Design the hollow shaft of a robot joint's motor: 3600 rpm, 0.8 N m, with about 120 N of thrust either way. A fixed or slowly turning cable tube, Ø14, runs through it. From the front face:

- Gear's wave generator: recess Ø30.02, 1.5 deep, four M2.5 screws on Ø23.5.
- Seal for the cable tube, 14 × 18 × 3, in the front end.
- Lip seal on Ø30, 2.5 to 6.5; grease in front of it.
- Ball bearing, bore 30, 8.5 to 12.5.
- Rotor, bore 33, 13.8 to 30.8, bonded.
- Brake hub, bore 21, 30.8 to 42, bonded; it slips at 0.9 N m.
- Ball bearing, bore 20, 42 to 46, which takes the thrust, then a nut M20 × 0.5, 3.4 high.

All but the wave generator and the front parts go on from the rear. Yearly need: 1,500.

Behind a collar the diameters step down toward the rear, so rotor, hub, rear bearing and nut slide on in turn. The bore is Ø16, 1 mm clear of the cable tube all round. That leaves 2 mm of wall at the rear bearing and 2.5 mm under the brake hub, where 0.9 N m over 1,190 mm³ gives a shear of only 0.8 MPa.

The lip seal decides the material. At 3600 rpm the Ø30 seat runs at 5.7 m/s, so the shaft is turned from 42CrMo4, induction hardened and ground on the two bearing seats.

A collar of Ø35 stops the rotor at 13.8 mm, and a smaller step of Ø32 in front of it backs the front bearing's inner ring. The seats for rotor and hub are 0.02 mm a side under their bores, for retaining compound. The bearing seats are 0.005 mm over. The front end has an Ø18 pocket, 3 deep, for the tube's seal and four M2.5 threads.

The part in CadQuery (millimetres):

```python
"""Motor shaft 20. Its front face lies at z = 43, and z points to the rear."""

import cadquery as cq

SLIP = 0.02
BEARING_FIT = 0.005
EDGE = 0.3
LEAD_IN = 0.6
PITCH = 0.45
BEARING_Z, BEARING_WIDTH = 3, 10
BEARING_END = BEARING_Z + BEARING_WIDTH
NUT_HEIGHT = 3
FLEX_Z = BEARING_END + NUT_HEIGHT
THIN_WIDTH, TUBE_SEAL_WIDTH, PRELOAD_HEIGHT = 4, 3, 1  # 67-series bearings, G-series seals and the wave washer
REAR_SEAT = 10
COVER_LIP = 1.2
COVER_THICKNESS = 5
RETAINER_Z = COVER_LIP + THIN_WIDTH
HUB_BORE = 21
BRAKE_ROOM = 10
PILLAR_HEIGHT = 6
DISC_BORE = 8
DISC_THICKNESS = 1
DISC_GAP = 1.4
DISC_SEAT = COVER_THICKNESS + PILLAR_HEIGHT - DISC_GAP - DISC_THICKNESS - RETAINER_Z  # above the rear bearing

spline_width = 7.5
cup_length = 21.3
stack = 16
rotor_bore = 16.5
front_seat = 15
cam_circle = 11.75
tube = 7

spline_z = FLEX_Z + cup_length
motor_z = spline_z + spline_width
shaft_z = motor_z - 1.8
seal_z = motor_z + 0.7
preload_z = seal_z + THIN_WIDTH + 1
front_z = preload_z + PRELOAD_HEIGHT
collar_z = front_z + THIN_WIDTH
stack_z = motor_z + 12.5
rotor_z = stack_z - 0.5
hub_z = stack_z + stack + 0.5
cover_z = hub_z + BRAKE_ROOM
retainer_z = cover_z + RETAINER_Z
shaft_end = retainer_z + DISC_SEAT - 0.2
tube_seal = tube + 2
boss_bore = tube + 1

rotor, hub, thread_z = rotor_bore - SLIP, HUB_BORE / 2 - SLIP, retainer_z - 1
front, rear, seal = front_seat + BEARING_FIT, REAR_SEAT + BEARING_FIT, tube_seal - BEARING_FIT

motor_shaft_profile = [
    (boss_bore, shaft_z + TUBE_SEAL_WIDTH),
    (seal, shaft_z + TUBE_SEAL_WIDTH),
    (seal, shaft_z + EDGE),
    (seal + EDGE, shaft_z),
    (front - LEAD_IN, shaft_z),
    (front, shaft_z + LEAD_IN),
    (front, collar_z),
    (front_seat + 1, collar_z),
    (front_seat + 1, collar_z + 0.5),
    (rotor_bore + 1, collar_z + 0.5),
    (rotor_bore + 1, rotor_z),
    (rotor, rotor_z),
    (rotor, hub_z - LEAD_IN),
    (rotor - LEAD_IN, hub_z),
    (hub, hub_z),
    (hub, cover_z),
    (rear, cover_z),
    (rear, thread_z),
    (REAR_SEAT, thread_z + EDGE),
    (REAR_SEAT, shaft_end - EDGE),
    (REAR_SEAT - EDGE, shaft_end),
    (DISC_BORE, shaft_end),
]

shaft = cq.Workplane("XZ").polyline(motor_shaft_profile).close().revolve(360, (0, 0, 0), (0, 1, 0))

# wave generator screws
thread, thread_depth = 2.5, 5
screws = cq.Workplane("XY", origin=(0, 0, shaft_z)).polarArray(cam_circle, 0, 360, 4)
shaft = (
    shaft
    .cut(screws.circle(thread / 2).extrude(thread_depth))
    .cut(screws.circle((thread - PITCH) / 2).extrude(thread_depth + 3 * PITCH))
)

result = shaft
```
